The brush roller of a floor robot is driven from its left end. This part carries the motor, two gear stages and the roller's drive bearing, and a separate cover closes it.

Datum: roller axis, x rearward, y up, z outward from the mounting plate's inner face.
- The plate sits on the brush housing's end wall at z = -2.4. That wall is 2 mm thick. Round the axis it has a notch 25.4 mm wide with a round top, open below. Two ears outside the roller's chamber have 3.2 mm holes at (29, 21) and (-25, 16), for ST2.9 x 9.5 thread-forming screws put in from the housing's side.
- Output gear: 27 mm across, on a 12 x 21 x 5 bearing.
- Cluster gear: 30 mm across, on a 2 x 14 pin at (4.3, 17.1).
- Motor at (9.2, 36.9), on the housing's side: 10 mm boss, two M3 holes 16 apart.
- The gears need 11 mm of depth.

A jam gives 0.15 N m at the roller. Dust is everywhere. 400,000 a year.

All three shafts must keep their distances, so one moulding holds them. PA6 with 30% glass is stiff enough at a 2.4 mm plate with a 2 mm wall round the gears.

The bearing sits in a boss that passes through the housing's 25.4 notch. The boss is 25.2 across, so it also sets the drive on the roller's axis fore and aft and stops it upward; downward the two fixing screws hold it, to the 0.15 mm that their holes allow. Its seat is 20.92 for the 21 mm ring, with a lip 1 mm thick behind it. The lip's 18 mm bore leaves a ring 3 mm wide round the 12 mm shaft, open to the roller's dust, so the bearing must have a seal on each side (6801-2RS).

The gear pin stands in a blind hole 1.5 deep, and the cover takes its other end. A jam loads the output teeth with only 0.15 / 0.0128 = 12 N.

The motor's boss fits a 10.1 hole. Its screw heads sink 0.4 into the plate.

The two fixing screws come from the housing's side, past the outside of the roller's chamber, so their bosses rise 6 mm on the outer side. With the plate that makes 8.4 mm of hole, of which a 9.5 mm screw through the 2 mm wall fills 7.5. Three more bosses on the wall take the cover's screws and are cored from the housing's side.

The part in FreeCAD (millimetres):

```python
"""Roller gear case."""

import math
import FreeCAD as App
import Part
from FreeCAD import Vector

SHORT_DRAFT = 1  # for walls under 30 high
SIDES = (-1, 1)  # the motor's screw holes lie to each side of its axis
PILOT = 2.3
BOSS = 6.6
SMALL_PILOT = 1.7
SMALL_BOSS = 5.2
CASE_T = 2.4
CASE_H = 11
CASE_WALL = 2
PIN_D = 2
PIN_L = 14
SHIFT = 0.3
ROLLER_STAGES = [(0.8, 32, 12), (0.8, 36, 15)]  # 6.4 to 1
MOTOR_SEAT = 2
B6801 = (12, 21, 5)
TIGHT = 0.08  # the bearing's outer ring in its moulded seat
ROLLER_Y = 30
ROLLER_Z = 20
ROLLER_CHAIN = (76, 76)
ROLLER_EARS = [(1, 41), (55, 36)]


def polar(r, angle, about=(0, 0)):
    return (about[0] + r * math.cos(math.radians(angle)), about[1] + r * math.sin(math.radians(angle)))


def bearing(a, b):
    return math.degrees(math.atan2(b[1] - a[1], b[0] - a[0]))


def frustum(r0, r1, z0, z1, at=(0, 0)):
    """A round solid of radius r0 at z0 and r1 at z1."""
    if z1 < z0:
        r0, r1, z0, z1 = r1, r0, z1, z0
    base = Vector(at[0], at[1], z0)
    if abs(r0 - r1) < 1e-9:
        return Part.makeCylinder(r0, z1 - z0, base)
    return Part.makeCone(r0, r1, z1 - z0, base)


def disc(d, z0, z1, at=(0, 0), draft=0):
    """A disc at z0, drawn toward z1 and narrowing by the draft."""
    return frustum(d / 2, d / 2 - abs(z1 - z0) * math.tan(math.radians(draft)), z0, z1, at)


def wrap(circles, grow=0, z=0):
    """The outline of a band stretched round circles (x, y, r)."""
    circles = [(x, y, r + grow) for x, y, r in circles]
    here, angle, arcs = max(circles, key=lambda c: c[0] + c[2]), 0, []
    while angle < 360:
        ahead = []
        for c in circles:
            span = math.dist(here[:2], c[:2])
            if span > abs(here[2] - c[2]):
                turn = bearing(here, c) - math.degrees(math.acos((here[2] - c[2]) / span)) - angle
                ahead.append((round(turn % 360, 9) % 360, -span, c))
        step, _, following = min(ahead)
        arcs.append([here, angle, angle + step])
        here, angle = following, angle + step
    if arcs[-1][0] == arcs[0][0]:
        arcs[0][1] = arcs.pop()[1] - 360
    edges = []
    for (c, a0, a1), (following, _, _) in zip(arcs, arcs[1:] + arcs[:1]):
        if a1 - a0 > 1e-6:
            edges.append(Part.makeCircle(c[2], Vector(c[0], c[1], z), Vector(0, 0, 1), a0, a1))
        edges.append(Part.makeLine(Vector(*polar(c[2], a1, c), z), Vector(*polar(following[2], a1, following), z)))
    return Part.Wire(edges)


def band(circles, grow, z0, z1, draft=0):
    """The band at z0, drawn toward z1 and narrowing by the draft."""
    if not draft:
        return Part.Face(wrap(circles, grow, z0)).extrude(Vector(0, 0, z1 - z0))
    taper = abs(z1 - z0) * math.tan(math.radians(draft))
    return Part.makeLoft([wrap(circles, grow, z0), wrap(circles, grow - taper, z1)], True, True)


def pilots(places, mouth, bottom, d=PILOT, draft=0):
    """Holes with a lead-in, for thread-forming screws and pins; d holds half way down."""
    way, taper = math.copysign(0.3, bottom - mouth), abs(bottom - mouth) / 2 * math.tan(math.radians(draft))
    holes = []
    for p in places:
        holes.append(frustum(d / 2 + taper + 0.3, d / 2 + taper, mouth, mouth + way, p))
        holes.append(frustum(d / 2 + taper, d / 2 - taper, mouth + way, bottom, p))
    return holes


def chain(stages, angles):
    """The axes of a train, from its output to its motor."""
    places = [(0, 0)]
    for (module, wheel, pinion), angle in zip(stages, angles):
        places.append(polar(module * (wheel + pinion) / 2, angle, places[-1]))
    return places


def gear_room(stages, places, motor_r):
    return [(*p, module * (wheel / 2 + 1 - SHIFT) + 0.8) for (module, wheel, _), p in zip(stages, places)] + [(*places[-1], motor_r)]


def nearest(at, room):
    return min(room, key=lambda c: math.dist(at, c[:2]) - c[2])


def case_ears(room, angles):
    """Screw bosses on the case's wall, where it faces each angle."""
    furthest = lambda a: max(room, key=lambda c: c[2] + math.hypot(*c[:2]) * math.cos(math.radians(a - bearing((0, 0), c))))
    return [polar(furthest(a)[2] + CASE_WALL + 1.1, a, furthest(a)) for a in angles]


def motor_holes(places, pitch):
    return [polar(pitch / 2, bearing(*places[-2:]) + 90 * s, places[-1]) for s in SIDES]


def case_outline(room, ears, z0, z1, draft=0):
    """The case's band with its screw bosses; the seam of each boss lies inside the band."""
    solids = [band(room, CASE_WALL, z0, z1, draft)]
    for at in ears:
        boss = disc(SMALL_BOSS, z0, z1, at, draft)
        solids.append(boss.rotated(Vector(*at, 0), Vector(0, 0, 1), bearing(at, nearest(at, room))))
    return solids


def gear_case(room, ears):
    """The motor plate with its wall."""
    return case_outline(room, ears, -CASE_T, 0) + case_outline(room, ears, 0, CASE_H, SHORT_DRAFT)


def gear_case_holes(room, ears, places, pitch, boss):
    """The room for the gears, the seats of the gear pins and the motor's holes."""
    holes = [band(room, 0, CASE_H, 0, SHORT_DRAFT)]
    holes += pilots(ears, CASE_H, CASE_H - 7, SMALL_PILOT, draft=SHORT_DRAFT)
    holes += pilots(places[1:-1], 0, (CASE_H - PIN_L) / 2, PIN_D + 0.05)
    holes.append(disc(boss, -CASE_T, 0, places[-1]))
    for p in motor_holes(places, pitch):
        holes.append(disc(3.2, -CASE_T, 0, p))
        holes.append(disc(6, MOTOR_SEAT - CASE_T, 0, p))
    return holes


def core_ears(ears):
    return [disc(2.4, -CASE_T, CASE_H - 8.6, p, SHORT_DRAFT) for p in ears]


def lugs(places, room):
    """Lugs of the motor plate, for the screws that hold the case to the brush housing."""
    solids = []
    for at in places:
        x, y, r = nearest(at, room)
        solids.append(band([(*at, 4), (x, y, 0.6 * r)], 0, -CASE_T, 0))
    return solids


ROLLER_AXES = chain(ROLLER_STAGES, ROLLER_CHAIN)
ROLLER_ROOM = gear_room(ROLLER_STAGES, ROLLER_AXES, 12)
ROLLER_COVER_EARS = case_ears(ROLLER_ROOM, (0, 150, 215))
ROLLER_LUGS = [(ROLLER_Y - y, z - ROLLER_Z) for y, z in ROLLER_EARS]

solids = gear_case(ROLLER_ROOM, ROLLER_COVER_EARS)
solids += lugs(ROLLER_LUGS, ROLLER_ROOM)
solids += [disc(BOSS, 0, 6, p, SHORT_DRAFT) for p in ROLLER_LUGS]
solids.append(disc(25.2, -CASE_T, -6, draft=SHORT_DRAFT))
case = solids[0].multiFuse(solids[1:]).removeSplitter()

holes = gear_case_holes(ROLLER_ROOM, ROLLER_COVER_EARS, ROLLER_AXES, 16, 10.1)
holes += pilots(ROLLER_LUGS, -CASE_T, 6, draft=SHORT_DRAFT)
holes += pilots([(0, 0)], 0, -5, B6801[1] - TIGHT)  # seat of a 6801 bearing
holes.append(disc(18, -6, 0))
holes += core_ears(ROLLER_COVER_EARS)
for hole in holes:
    case = case.cut(hole)

result = case.removeSplitter()
Part.show(result)
```
